- Closes the bottom of a small sailing drone between its two centre walls. 20 a year.
- Datum: x forward from the stern, y to port, z up from the hull's widest line.
- It runs from x = 200 to the keel case at x = 2,595. The walls' lower edges are 4 mm wide, centred on y = ±82; each side shell covers the outer half.
- Inside, from x = 510 to 2,576, an ASA angle 1.5 mm thick is glued into the corner at each wall and seals the seam. It reaches 20 mm across the strip and 10 mm up the wall.
- Outer face, z at y = 0 and at y = ±82: −74 and −71 at x = 200; −106 and −104 at 500; −146 and −144 at 1,200; −168 and −166 at 2,100; fair towards −170 and −167 at 2,800.
- Thruster at x = 900: a 16 mm stem, and M6 screws 28 mm ahead and astern. 60 N, 85 mm below the skin; a pad inside spreads it.
- M20 drain at x = 2,520, y = −32.
- The bay aft of x = 508 must flood and empty by itself. Ahead of it the hull stays within 0.05 bar of the sea.
- Salt water and sun.

The strip is long, shallow and crowned by 2 to 3 mm across its width. A flat sheet could be sprung into place, but it would then pull on its glued edges for years. So it is vacuum formed in ASA, which stands sun and salt water, and trimmed to shape.

The sheet is 2.5 mm thick. Each edge rests on only 1.8 mm of wall, and the thin angle in the corner holds it only in part, so the edges are taken as free to turn. Over the 160 mm between the walls, 0.005 MPa then gives 0.75 × 0.005 × 160² / 2.5² = 15 MPa, which is still low for ASA.

The edges stop at y = ±81.8. That leaves a 0.2 mm glue line to each side shell, and both sit on the same wall edge.

The holes are drilled after forming, square to the skin: 16.5 mm for the thruster's stem, two of 6.6 mm for its screws and 20.5 mm for the drain. A 25 mm hole at x = 470 floods and empties the aft bay near its forward end, where the bottom is lowest.

CAD program (FreeCAD, mm):

```python
"""Aft strip."""

import math
import FreeCAD as App
import Part
from FreeCAD import Vector

LENGTH = 4140
HULL_ROWS = [  # x, half beam, depth, height
    (0, 20, 4, 4), (30, 118, 27, 28), (100, 186, 52, 54), (200, 228, 74, 77), (500, 276, 106, 116),
    (1200, 324, 146, 166), (2100, 338, 168, 188), (2800, 318, 170, 182), (3400, 264, 140, 146),
    (3880, 182, 81, 82), (4040, 120, 46, 46), (4110, 68, 23, 23), (LENGTH, 12, 4, 4)]
FULLNESS = 2.4
SHELL = 2.5
BOND = 0.2  # glue line
STERN_JOINT = 200
TROUGH = 80
WALL = 4
SEAM = TROUGH + WALL / 2  # the side shells meet the centre strips on the walls' edges
FLOOD_HOLES = (470, 3000, 3200)
DRAIN_PLUG = (2520, -32)
KEEL = (2740, -220)
CASE_HALF = 145
THRUSTER_X = 900
THRUSTER_SCREWS = 28
X = Vector(1, 0, 0)
SIDES = (1, -1)  # port, starboard


def polar(radius, angle):
    return radius * math.cos(math.radians(angle)), radius * math.sin(math.radians(angle))


def pierce(shape, places, d, reach=12):
    """Holes square to a curved skin."""
    hole = Part.makeCylinder(d / 2, 2 * reach, Vector(0, 0, -reach))
    return shape.cut([hole.transformed(place.toMatrix()) for place in places])


def run(x):
    """Stations crowd towards the round ends."""
    return math.acos(1 - 2 * min(max(x, 0), LENGTH) / LENGTH)


def stations(x0, x1, count):
    return [LENGTH / 2 * (1 - math.cos(run(x0) + (run(x1) - run(x0)) * k / count)) for k in range(count + 1)]


def batten(column):
    """The slopes of a batten that is sprung through one column of the rows."""
    steps = [run(b[0]) - run(a[0]) for a, b in zip(HULL_ROWS, HULL_ROWS[1:])]
    rates = [(b[column] - a[column]) / h for a, b, h in zip(HULL_ROWS, HULL_ROWS[1:], steps)]
    slopes = rates[:1] + rates
    for _ in range(30):
        for k in range(1, len(steps)):
            before, after = steps[k - 1:k + 1]
            slopes[k] = (after * (3 * rates[k - 1] - slopes[k - 1]) + before * (3 * rates[k] - slopes[k + 1])) / (2 * (before + after))
    return slopes


BATTENS = {column: batten(column) for column in (1, 2, 3)}


def lines(x):
    """Half beam, depth and height at x."""
    k = max(sum(row[0] < x for row in HULL_ROWS[:-1]) - 1, 0)
    a, b = HULL_ROWS[k:k + 2]
    h = run(b[0]) - run(a[0])
    t = (run(x) - run(a[0])) / h
    return [(1 - t) ** 2 * ((1 + 2 * t) * a[c] + t * h * BATTENS[c][k]) + t * t * ((3 - 2 * t) * b[c] + (t - 1) * h * BATTENS[c][k + 1]) for c in (1, 2, 3)]


def outside(x, angle):
    half, low, high = lines(x)
    c, s = polar(1, angle)
    r = (abs(c) ** FULLNESS + abs(s) ** FULLNESS) ** (-1 / FULLNESS)
    return Vector(x, half * r * c, ((high + low) + (high - low) * r * s) / 2 * r * s)


def normal(x, angle):
    n = (outside(x, angle + 0.1) - outside(x, angle - 0.1)).cross(outside(x + 1, angle) - outside(x - 1, angle))
    n.normalize()
    return n


def skin(x, angle, inset=0):
    """A point of the section at x, inset under the outer face; angle 0 is to port, 90 on top."""
    if not inset:
        return outside(x, angle)
    n = normal(x, angle)
    return outside(x, angle) - Vector(0, n.y, n.z) * (inset / (n.y ** 2 + n.z ** 2))


def angle_at(x, y, up, inset=0):
    """Where the deck (up = 1) or the bottom (up = -1) crosses y."""
    angle = up * math.degrees(math.acos(y / lines(x)[0]))
    for _ in range(6):
        angle -= (skin(x, angle, inset).y - y) * 0.2 / (outside(x, angle + 0.1).y - outside(x, angle - 0.1).y)
    return angle


def on_skin(x, y, up=1):
    """A place on the outer face, z pointing out and x forward."""
    angle = angle_at(x, y, up)
    n = normal(x, angle)
    forward = X - n * n.x
    forward.normalize()
    return App.Placement(outside(x, angle), App.Rotation(forward, n.cross(forward), n, "ZXY"))


def girth(x, start, end, inset, count):
    a, b = angle_at(x, *start, inset), angle_at(x, *end, inset)
    curve = Part.BSplineCurve()
    curve.interpolate(Points=[skin(x, a + (b - a) * k / count, inset) for k in range(count + 1)],
                      Parameters=[float(k) for k in range(count + 1)])
    return curve


def panel(x0, x1, start, end, count, outer=0, inner=SHELL, rows=32):
    """A stretch of the skin between two lengthwise edges, each given as (y, up)."""
    sections = []
    for x in stations(x0, x1, rows):
        a, b = girth(x, start, end, outer, count), girth(x, start, end, inner, count)
        sections.append(Part.Wire([
            a.toShape(), Part.makeLine(a.EndPoint, b.EndPoint),
            b.toShape(), Part.makeLine(b.StartPoint, a.StartPoint)]))
    return Part.makeLoft(sections, True, False, False, 8)


DRAIN_AT = on_skin(*DRAIN_PLUG, -1)
THRUSTER_AT = on_skin(THRUSTER_X, 0, -1)
THRUSTER_HOLES = [THRUSTER_AT * App.Placement(Vector(side * THRUSTER_SCREWS, 0, 0), App.Rotation()) for side in SIDES]


def centre_strip(x0, x1, up):
    return panel(x0, x1, (SEAM - BOND, up), (BOND - SEAM, up), 6, rows=14)


strip = centre_strip(STERN_JOINT, KEEL[0] - CASE_HALF, -1)
strip = pierce(strip, [on_skin(x, 0, -1) for x in FLOOD_HOLES if x < KEEL[0]], 25)
strip = pierce(strip, [THRUSTER_AT], 16.5)
strip = pierce(strip, [DRAIN_AT], 20.5)
strip = pierce(strip, THRUSTER_HOLES, 6.6)

result = strip
Part.show(result)
```
